A wheel drive in a 26 kg soccer robot needs the small gear on its motor shaft, to halve the motor's 540 rpm. It meshes with a 36-tooth gear of module 1.5, 40.5 mm away, whose 12 mm wide teeth lie 12 to 24 mm from the motor's mounting face. Measured from that same face, the 12 mm shaft has a 15 mm shoulder up to 3 mm, a 4 mm key from 5 to 21 mm, and ends at 23 mm with an M4 thread and a 16 mm washer. A 10 mm thick cover with a 22 mm bore surrounds the shaft at the motor; beyond it the gear room is 34 mm across. Torque peaks at 2.5 N m in both directions, in grease. Ten are needed a year.

Half the speed from a 36-tooth gear means 18 teeth, which is just enough to avoid undercut at 20 degrees. The tip circle is 30 mm and clears the 34 mm room.

The teeth start 12 mm from the motor, so a hub has to bridge the cover. At 20 mm it passes the 22 mm bore with 1 mm all round. Hub and teeth together are 21 mm long and run from the shoulder at 3 mm to 24 mm. That is 1 mm past the shaft's end, so the washer clamps the pinion and not the shaft.

At peak torque the tooth force is 2.5 / 0.0135 = 185 N, or roughly 33 MPa at the tooth root. Plain C45 carries that without hardening. Between the keyway's corner and the tooth root 3.6 mm of steel remains. The blank is turned and reamed, the teeth are hobbed, and the keyway is broached.

The model, in CadQuery:

```python
"""Drive pinion.

Its toothed end lies on z = 0, which is 24 mm from the motor's mounting face; the hub points along +z, toward the motor.
"""

import math
import cadquery as cq


def polar(radius, degrees):
    return radius * math.cos(math.radians(degrees)), radius * math.sin(math.radians(degrees))


KEYS = {3: (1.8, 1.4), 4: (2.5, 1.8), 5: (3, 2.3)}  # DIN 6885 width: depth in the shaft, depth in the hub
MODULE, BACKLASH, GEAR_W, PINION_L = 1.5, 0.12, 12, 21
MOTOR_SHAFT = (12, 23)
PINION_TEETH = 18
HUB_D = 20


def gear_turn(teeth, bore, length):
    """A gear's blank; what is longer than the teeth is a hub."""
    tip = MODULE * (teeth + 2)
    return (
        cq.Workplane("XY")
        .circle(tip / 2)
        .extrude(GEAR_W)
        .faces(">Z")
        .workplane()
        .circle(HUB_D / 2)
        .extrude(length - GEAR_W)
        .faces(">Z")
        .edges()
        .chamfer(0.5)
        .faces(">Z")
        .workplane()
        .hole(bore)
        .edges(cq.selectors.RadiusNthSelector(0))
        .chamfer(0.4)
    )


def keyway(bore, width):
    return cq.Workplane("XY").box(bore / 2 + KEYS[width][1], width, 400, centered=(False, True, True))


def tooth_gaps(teeth):
    """The gaps of an involute gear of 20 degrees, with a tooth on +x."""
    pitch = MODULE * teeth / 2
    base, root, past = pitch * math.cos(math.radians(20)), pitch - 1.25 * MODULE, pitch + 1.25 * MODULE

    def involute(r):
        return math.degrees(math.tan(math.acos(base / r)) - math.acos(base / r))

    def half(r):
        return 90 / teeth + math.degrees(BACKLASH / 4 / pitch) + involute(max(r, base)) - involute(pitch)

    radii = [base + (past - base) * (k / 5) ** 1.5 for k in range(6)]
    lower = [polar(r, -half(r)) for r in radii]
    upper = [polar(r, half(r)) for r in reversed(radii)]
    gap = (
        cq.Workplane("XY")
        .moveTo(*polar(root, -half(base)))
        .lineTo(*lower[0])
        .spline(lower[1:], includeCurrent=True)
        .lineTo(*upper[0])
        .spline(upper[1:], includeCurrent=True)
        .lineTo(*polar(root, half(base)))
        .close()
        .extrude(GEAR_W)
        .val()
    )
    return cq.Workplane("XY").polarArray(0, 180 / teeth, 360, teeth).eachpoint(lambda loc: gap.moved(loc))


teeth = PINION_TEETH
key = 4

result = (
    gear_turn(teeth, MOTOR_SHAFT[0], PINION_L)
    .cut(tooth_gaps(teeth))
    .cut(keyway(MOTOR_SHAFT[0], key))
)
```
